A robotic mower's front bumper slides back on two steel pins, each in a guide under the frame's flat floor.

Datum: the bumper's stop face at rest, on the pin's line; measure rearward. The pin is 6 mm thick, its axis 12 mm below the floor. At rest, its 10 mm head bears on the guide at 61.2 mm. A spring, 9 mm outside and 7.4 inside, needs its seat at 27.2 mm. Around it a 15 mm buffer tube strikes the same face with up to 300 N. The stop face, 12 mm wide just under the floor, must be caught after 10 mm.

Four 3.5 mm screws go up into the floor at 51.2 and 73.2 mm, 11.5 mm to either side. The bumper has to yaw 2 degrees. Casters leave 23 mm under the floor, 10 mm outboard of the pin. No grease, plenty of grit; 100,000 a year.

Running dry on steel calls for acetal, and 100,000 a year for a moulding.

A block 34 mm long hangs under a 3 mm plate. Its rear face takes the pin's head and its front face the spring and buffer, so one block sets the rest position and the preload. It reaches 18.6 mm below the floor, clear of the caster.

A close round bore would jam when a corner of the bumper is hit. The bore is therefore a slot, 6.2 mm high but 7 mm wide in front and 9 at the rear. The pin can swing 2 mm over the 34, or 3.4 degrees. In front it is narrow enough to seat the spring.

The plate runs forward in a tapering nose that ends at 10 mm. There it meets the bumper's stop edge on, so the last of a blow bypasses the pin. A pocket from above leaves walls of 2 to 3 mm.

CAD program (CadQuery, mm):

```python
"""Bumper guide. About the line of its pin, at the height that it has in the mower.

x runs forward from the mower's rear axle: the brief's datum, the stop face at rest, lies at x = 425.2, and its distances count back from there.
z is the height over the ground; the floor lies at 113.5.
"""

import cadquery as cq

DRAFT = 1  # degrees
SIDES = (1, -1)
SMALL, MEDIUM, LARGE = 2.9, 3.5, 4.2  # thread-forming screws
CLEAR = {SMALL: 3.3, MEDIUM: 4.0, LARGE: 4.7}
WHEEL_R = 118
AXLE_Z = WHEEL_R
FLOOR_Z = AXLE_Z - 4.5
TAB_T = 3
GUIDE_Z = 101.5
GUIDE_X = (364, 398)
GUIDE_SCREWS = [(352, 11.5), (374, 11.5)]
BUMPER_BOSS_X = 425.2
BUMPER_TRAVEL = 10
GUIDE_BORE, GUIDE_SLOT = 6.2, (9, 7)  # height; width at the rear and in front: the bumper can yaw 2 degrees, so a knock on a corner doesn't jam it


def rounded(width, height, r):
    """A rectangle with round corners."""
    return cq.Sketch().rect(width, height).vertices().fillet(r)


def guide_slot(x0, x1):
    """The flared bore of a bumper guide, from x0 to x1."""
    wide, narrow = GUIDE_SLOT
    return (
        cq.Workplane("YZ", origin=(x0, 0, GUIDE_Z))
        .placeSketch(
            rounded(wide, GUIDE_BORE, 3),
            rounded(narrow, GUIDE_BORE, 3).moved(cq.Location(cq.Vector(0, 0, x1 - x0))),
        )
        .loft(ruled=True)
    )


top, rear, front = FLOOR_Z - TAB_T, *GUIDE_X
tip = BUMPER_BOSS_X - BUMPER_TRAVEL

tab_outline = (
    cq.Sketch()
    .polygon([(346, 17), (346, -17), (384, -17), (tip, -6), (tip, 6), (384, 17), (346, 17)])
    .vertices(">Y or <Y")
    .fillet(4)
    .reset()
    .vertices(">X")
    .fillet(2)
)
block_outline = (
    cq.Sketch()
    .polygon([(7.3, top + 0.5), (7, GUIDE_Z - 6.6), (-7, GUIDE_Z - 6.6), (-7.3, top + 0.5), (7.3, top + 0.5)])
    .vertices("<Y")
    .fillet(6)
)

tab = cq.Workplane("XY", origin=(0, 0, FLOOR_Z)).placeSketch(tab_outline).extrude(-TAB_T, taper=DRAFT)
block = cq.Workplane("YZ", origin=(rear, 0, 0)).placeSketch(block_outline).extrude(front - rear)

guide = (
    tab.union(block)
    .cut(guide_slot(rear, front))
    .copyWorkplane(cq.Workplane("XY", origin=((rear + front) / 2, 0, FLOOR_Z + 0.1)))
    .placeSketch(rounded(front - rear - 5, 9, 1))
    .cutBlind(GUIDE_Z + 5.2 - (FLOOR_Z + 0.1), taper=DRAFT)
    .copyWorkplane(cq.Workplane("XY", origin=(0, 0, FLOOR_Z)))
    .pushPoints([(x, s * y) for x, y in GUIDE_SCREWS for s in SIDES])
    .hole(CLEAR[MEDIUM])
)

result = guide
```
